- One of two cheeks beside a breaker's racking screw; it returns the screw's thrust to the racking shaft.
- Places are forward/up from the axis of that 22 mm shaft.
- The screw runs 20 mm below the axis. Its nut has a 10 mm trunnion, which travels from 45.4 to 85 mm forward. The cheek guides it, keeps the nut from turning and ends its travel.
- The screw's thrust block has a tenon 20 mm high, from 103 to 115 mm forward, entering 3.8 mm.
- Three M6 bolts come through the body's side plate at 55/-42, 75/-42 and 45/25.
- A loose 10 mm pin joins the links to the shaft's lever. It swings below the shaft from 20/-20 to -20/-20, and only the cheeks keep it from sliding out.
- Room between moving links and side plate: 4.3 mm. The side plate's front flange, 89 to 92 mm forward, is open from -46 to +40 mm.
- Fault load, estimated and to be tested: 7.9 kN on this cheek, rearward from the tenon. Racking out reverses it with about 1 kN.
- 1,500 a year.

Thrust block and shaft are pressed toward each other, so a flat plate between them works as a strut. It is laser cut from 4 mm S355, as thick as the links allow.

The heavy load only pushes the plate rearward onto the shaft. A half bore of 22.2 mm, open at the rear, is therefore enough: 7.9 kN / (22 x 4) = 90 MPa. The bolts take the lighter reverse load. They also resist the 158 N m that comes from the screw lying 20 mm below the shaft.

The tenon's window is 20.2 mm high, and its rear edge carries the most: 7.9 kN / (20 x 3.8) = 104 MPa. Beside the front lower bolt, where slot and hole weaken the plate, 157 mm2 remain, at 50 MPa.

The trunnion slot is 10.2 mm wide, and its ends are the nut's stops. Toward the front, the lower edge steps up to clear the flange. Below the half bore, the plate runs on to 26 mm behind the axis, and so covers the links' pin to the end of its swing.

CAD program (FreeCAD, mm):

```python
"""Outer racking cheek. y runs forward and z up; the shaft's axis lies at y 300, z 140."""

import math
import FreeCAD as App
import Part
from FreeCAD import Vector


def polar(centre, radius, angle):
    return (centre[0] + radius * math.cos(math.radians(angle)), centre[1] + radius * math.sin(math.radians(angle)))


def heading(a, b):
    return math.degrees(math.atan2(b[1] - a[1], b[0] - a[0]))


def seen_from(origin, point):
    return (point[0] - origin[0], point[1] - origin[1])


def swung(pivot, point, angle):
    """Where a point of a lever lies once the lever stands on its pivot at that angle."""
    return polar(pivot, math.hypot(*point), heading(O, point) + angle)


O = (0, 0)
RACK_SHAFT = (300, 140)
RACK_SHAFT_D = 22
RACK_SWING = 90
RACK_LEVER_PIN = polar(RACK_SHAFT, 28, 315)
RACK_SCREW = (115.5, 120)
RACK_NUT_PIN = (385, RACK_SCREW[1])
RACK_PIN_D = 10
RACK_LINK = math.dist(RACK_LEVER_PIN, RACK_NUT_PIN)
RACK_LEVER_OUT = swung(RACK_SHAFT, seen_from(RACK_SHAFT, RACK_LEVER_PIN), -RACK_SWING)
NUT_TRAVEL = RACK_NUT_PIN[0] - RACK_LEVER_OUT[0] - math.sqrt(RACK_LINK**2 - (RACK_LEVER_OUT[1] - RACK_NUT_PIN[1])**2)
RACK_CHEEK_T = 4
THRUST_Y = (403, 415)
THRUST_TENON = 20
THRUST_PLAY = 0.2
STOPPER = (345, 165)
RACK_SPACERS = [(355, 98), (375, 98)]
RACK_BOLTS = [*RACK_SPACERS, STOPPER]
X = Vector(1, 0, 0)


def on_face(point):
    """A (y, z) point on the cheek's low x face."""
    return Vector(-RACK_CHEEK_T / 2, point[0], point[1])


def outline(*corners):
    """A polygon; a third number rounds that corner."""
    points = [on_face(c) for c in corners]
    arcs, ends = [], []
    for k, corner in enumerate(corners):
        p = points[k]
        if len(corner) < 3:
            ends.append((p, p))
            continue
        radius = corner[2]
        back = (points[k - 1] - p).normalize()
        ahead = (points[(k + 1) % len(points)] - p).normalize()
        half_angle = back.getAngle(ahead) / 2
        reach = radius / math.tan(half_angle)
        start, end = p + back * reach, p + ahead * reach
        middle = p + (back + ahead).normalize() * (radius / math.sin(half_angle) - radius)
        arcs.append((k, Part.Arc(start, middle, end).toShape()))
        ends.append((start, end))
    arcs = dict(arcs)
    edges = []
    for k in range(len(corners)):
        if k in arcs:
            edges.append(arcs[k])
        edges.append(Part.LineSegment(ends[k][1], ends[(k + 1) % len(ends)][0]).toShape())
    return Part.Wire(edges)


def arm(a, b, radius):
    """Two eyes and the tangents between them."""
    way = heading(a, b)
    tip = [on_face(polar(b, radius, way + k)) for k in (-90, 0, 90)]
    heel = [on_face(polar(a, radius, way + k)) for k in (90, 180, 270)]
    return Part.Wire([
        Part.Arc(*tip).toShape(),
        Part.LineSegment(tip[2], heel[0]).toShape(),
        Part.Arc(*heel).toShape(),
        Part.LineSegment(heel[2], tip[0]).toShape(),
    ])


def prism(wire):
    return Part.Face(wire).extrude(X * RACK_CHEEK_T)


bolt_hole = 6.6

(y, z), half = RACK_NUT_PIN, RACK_PIN_D / 2 + 0.1
part = prism(outline((274, 112, 4), (290, 100, 4), (345, 90, 4), (381, 90, 4), (391, 100, 4), (423, 100, 4), (423, 140, 4), (375, 146, 8), (355, 175, 6),
                     (335, 175, 6), (320, 161, 4), (292, 161, 3), (292, 135), (274, 135)))
part = part.cut(prism(arm(RACK_SHAFT, polar(RACK_SHAFT, 40, 180), RACK_SHAFT_D / 2 + 0.1)))
part = part.cut(prism(arm((y, z), (y - NUT_TRAVEL, z), half)))
tenon = THRUST_TENON + 0.2
part = part.cut(Part.makeBox(RACK_CHEEK_T, THRUST_Y[1] - THRUST_Y[0] + THRUST_PLAY, tenon,
                             on_face((THRUST_Y[0] - THRUST_PLAY, z - tenon / 2))))
for bolt in RACK_BOLTS:
    part = part.cut(Part.makeCylinder(bolt_hole / 2, RACK_CHEEK_T, on_face(bolt), X))

result = part.removeSplitter()
Part.show(result)
```
